A syringe's plunger raises the upper arm of a wooden toy crane-like robot. This part joins the plunger to the arm's two plates and lets them turn on it.

- Datum: centre of the thumb disc's outer face, x away from the barrel.
- Thumb disc 15 mm across and 2 mm thick; behind it the plunger's neck is 9 mm wide. The plunger may not be drilled or cut.
- Arm plates: inner faces at ±15.75 mm, 3 mm thick, with round pivot holes of 5.4 mm on an axis at x = 5.
- With the plunger home, the barrel's holder begins at x = -10.2.
- Load: 40 N pushing, 8 N pulling.
- It must come off again when a syringe is changed.
- 2,000 a year.

The plunger must stay whole, so the yoke grips its thumb disc. It is a flat fork of 3 mm MDF, laser-cut, with a T-slot that takes push on one face and pull on the other. The slot is 0.3 mm larger than the disc, and the fork slides on sideways. A 2.5 mm cable tie in two edge notches keeps the neck in place, and is cut to release it.

The pegs are part of the same board, 4 x 3 mm. Their 5 mm diagonal turns in the 5.4 mm holes. Each carries 20 N about 1.75 mm from its root, which gives 4.4 MPa.

Between the pegs the bar is 9 mm deep. With the push spread over the disc's width it sees about 7 MPa, against some 25 MPa for the board. The bar is 31 mm wide, which leaves 0.25 mm to each plate. The fork ends at x = -9.8, just clear of the barrel's holder.

CAD program (build123d, mm):

```python
"""Knee yoke."""

from build123d import *

T = 3
EASE = 0.3  # a keyway, T-slot or bearing hole is this much larger than what it takes
PLAY = 0.25  # between plates that move past each other
PEG_W = 4  # a peg 4 x 3 sits in a round pivot hole
NECK_W = 9
NECK_L = 12
THUMB_D = 15
THUMB_T = 2
TIE_W = 2.5
TIE_T = 1
FORK_HALF, FORK_END, FORK_TIE_X = 11, -9.8, -6.4
YOKE_PEG_X, YOKE_BAR = 5, 9
FORE_IN = 12.5
BOOM_IN = FORE_IN + T + PLAY


def outline(corners):
    """A face through corners (x, y) or (x, y, radius), listed anticlockwise."""
    with BuildSketch(mode=Mode.PRIVATE) as face:
        Polygon(*[c[:2] for c in corners], align=None)
        for x, y, radius in (c for c in corners if len(c) == 3):
            fillet(face.vertices().sort_by_distance((x, y, 0))[0], radius)
    return face.sketch


def both_sides(corners):
    """The corners of one half, followed by their mirror images in the x axis."""
    return corners + [(c[0], -c[1], *c[2:]) for c in reversed(corners)]


def thumb_slot(fit):
    """A T-slot for a thumb disc whose outer face is at x = 0; it passes the plunger's neck toward -x."""
    with BuildSketch(mode=Mode.PRIVATE) as face:
        Rectangle(THUMB_T + fit, THUMB_D + fit, align=(Align.MAX, Align.CENTER))
        Rectangle(NECK_L, NECK_W + 2 * PLAY, align=(Align.MAX, Align.CENTER))
    return face.sketch


def fork(head):
    """A plunger's end, with the corners of one half of its head. The T-slot takes push and pull, and a tie in the notches keeps the neck in it."""
    with BuildSketch(mode=Mode.PRIVATE) as face:
        add(outline(both_sides([*head, (FORK_END, FORK_HALF, 1)])))
        add(thumb_slot(EASE), mode=Mode.SUBTRACT)
        with Locations((FORK_TIE_X, 0)), GridLocations(0, 2 * FORK_HALF, 1, 2):
            Rectangle(TIE_W + EASE, 2 * TIE_T, mode=Mode.SUBTRACT)
    return face.sketch


wall = BOOM_IN

with BuildPart() as end:
    with BuildSketch():
        add(fork([(YOKE_BAR, wall - PLAY, 1), (0, wall - PLAY), (-THUMB_T - 1, FORK_HALF)]))
        with Locations((YOKE_PEG_X, 0)):
            RectangleRounded(PEG_W, 2 * (wall + T), 0.5)
    extrude(amount=T / 2, both=True)

result = end.part
```
